- Pinion on the gearmotor of a pool robot; it turns a track wheel through a ring gear inside it.
- Ring gear: 46 internal teeth, module 2.25, 20° pressure angle, moulded in acetal; centre distance 38.25 mm. Its teeth are shaped for a pinion with a profile shift of 0.3 of the module: the gaps at the pitch circle are 4.1 mm wide by the web and 4.7 mm at the open side, and the tooth tips lie on a circle of 100.9 mm by the web.
- Along the shaft, in mm from the machine's centre plane: fixed bearing nose up to 153.5, ring teeth from 154.5 to 182.3, then the wheel's web.
- Shaft: 8 mm, stainless, with two flats 6 mm apart from 155 to its end at 173.5. M4 thread in the end.
- The wheel must turn at about 29 rpm with the motor at 110 rpm.
- Torque: 1.5 N m running, 4 N m peak, both directions.
- Runs in pool water with some grit, no grease.
- 40,000 a year, one per machine.

From 110 to 29 rpm against 46 teeth gives 12 teeth. At 20° so few would be undercut unless the profile is shifted by 1 - 12 x sin²20°/2 = 0.298 of the module, so the shift is 0.3. The ring has the same shift, so the two mesh at 38.25 mm, with about 0.8 mm of play.

Acetal runs in water without grease. The teeth are 20 mm wide, from 156 to 176, inside the ring's width. At 4 N m the tooth force is 4,000/13.5 = 296 N, or 296/cos 20° = 315 N square to the flank. At a tooth's tip, 315 x cos 37.9° = 249 N of it bend the tooth, 4.93 mm above a root 3.36 mm thick at mid-width: 6 x 249 x 4.93/(20 x 3.36²) = 33 N/mm². Sharp corners at the roots could double that, to about acetal's yield of 65 N/mm². So these corners have a radius of 0.6 mm, 0.18 of the root's thickness, which keeps the rise to about 1.5 times, or 50 N/mm²; the ring's teeth end 1.1 mm short of the root circle, so they clear it.

The bore follows the shaft's two flats over 17.5 mm. They bear over that whole length, and press at peak torque with about 24 N/mm² on average and twice that at their edges. For this the bore is parallel, with its flats 6.06 mm apart over all 17.5 mm. A draft of 0.5° would set them 6.37 mm apart at the mouth, so the deep end would take the load first. With half the length bearing, the edges would see about 98 N/mm², past acetal's yield, and the pinion would work loose as the drive reverses. A polished core draws from acetal at that depth without draft. A 2.5 mm end wall lies on the shaft's end, and an M4 screw through it holds the pinion on. The screw's head still clears the wheel's web.

Six 3.8 mm pockets from the inner face thin the hub so that it cools evenly. Teeth, bore and pockets all draw along the axis, the teeth and pockets with about 0.6° of draft and the bore with none.

The part in FreeCAD (millimetres):

```python
"""Drive pinion."""

import math
import FreeCAD as App
import Part
from FreeCAD import Vector

WALL = 2.5
FINE = 0.6  # draft of the pockets, in degrees
CLEAR = 4.8
GEAR_IN = 156
GEAR_OUT = 176
MODULE = 2.25
PINION_TEETH = 12
SHIFT = 0.3
ROOT = 0.6  # radius of the corners at the teeth's roots


def tan(degrees):
    return math.tan(math.radians(degrees))


def polar(r, degrees):
    return r * math.cos(math.radians(degrees)), r * math.sin(math.radians(degrees))


def chain(steps):
    """A closed wire: each step is (start,) for a line or (start, middle) for an arc, and ends at the next start."""
    edges = []
    for step, following in zip(steps, steps[1:] + steps[:1]):
        if len(step) > 1:
            edges.append(Part.Arc(step[0], step[1], following[0]).toShape())
        else:
            edges.append(Part.LineSegment(step[0], following[0]).toShape())
    return Part.Wire(edges)


def rounded(before, corner, after, r):
    """The steps of an arc in place of a corner between two lines."""
    a, b = (before - corner).normalize(), (after - corner).normalize()
    half = a.getAngle(b) / 2
    reach = r / math.tan(half)
    middle = corner + (a + b).normalize() * (r / math.sin(half) - r)
    return [(corner + a * reach, middle), (corner + b * reach,)]


def gear(teeth, tip, root, thick, z):
    """Involute teeth, 20 degrees, so thick at the pitch circle; their roots lie inside the base circle and are rounded."""
    pitch = MODULE * teeth / 2
    base = pitch * math.cos(math.radians(20))

    def involute(a):
        return math.tan(a) - a

    def half(r):
        return math.degrees(thick / 2 / pitch + involute(math.radians(20)) - involute(math.acos(min(base / r, 1))))

    def at(r, way, tooth):
        return Vector(*polar(r, 360 * tooth / teeth + way * half(r)), z)

    low, steps = max(root, base), []
    for k in range(teeth):
        steps += rounded(at(root, 1, k - 1), at(root, -1, k), at(low, -1, k), ROOT)
        steps += [(at(low, -1, k), at((low + tip) / 2, -1, k)), (at(tip, -1, k),)]
        steps += [(at(tip, 1, k), at((low + tip) / 2, 1, k)), (at(low, 1, k),)]
        steps += rounded(at(low, 1, k), at(root, 1, k), at(root, -1, k + 1), ROOT)
    return chain(steps)


TOOTH_THICK = MODULE * (math.pi / 2 + 2 * SHIFT * tan(20))
PINION_FLOOR = GEAR_OUT - WALL


def pinion_teeth():
    pitch, less = MODULE * PINION_TEETH / 2, (GEAR_OUT - GEAR_IN) * tan(0.55)

    def teeth(z, e):
        return gear(PINION_TEETH, pitch + MODULE * (1 + SHIFT) - e, pitch - MODULE * (1.25 - SHIFT) - e, TOOTH_THICK - 0.2 - 2 * e, z)

    body = Part.makeLoft([teeth(GEAR_IN, 0), teeth(GEAR_OUT, less)], True, True)
    return body.cut(Part.makeCylinder(CLEAR / 2, GEAR_OUT - PINION_FLOOR + 1, Vector(0, 0, PINION_FLOOR - 1)))


SHAFT, SHAFT_FLAT = 8, 3


def flatted_bore(floor, mouth):
    """For an 8 mm shaft with two flats; without draft, so that they bear over their whole length."""
    r, x = SHAFT / 2 + 0.03, SHAFT_FLAT + 0.03
    bore = Part.makeCylinder(r, floor - mouth, Vector(0, 0, mouth))
    flats = Part.makeBox(2 * x, 2 * SHAFT, floor - mouth, Vector(-x, -SHAFT, mouth))
    return bore.common(flats)


part = pinion_teeth()
part = part.cut(flatted_bore(PINION_FLOOR, GEAR_IN))
depth = PINION_FLOOR - GEAR_IN
for k in range(6):
    pocket = Part.makeCone(3.8 / 2, 3.8 / 2 - depth * tan(FINE), depth, Vector(*polar(7.9, 60 * k), GEAR_IN))
    part = part.cut(pocket)

result = part
Part.show(result)
```
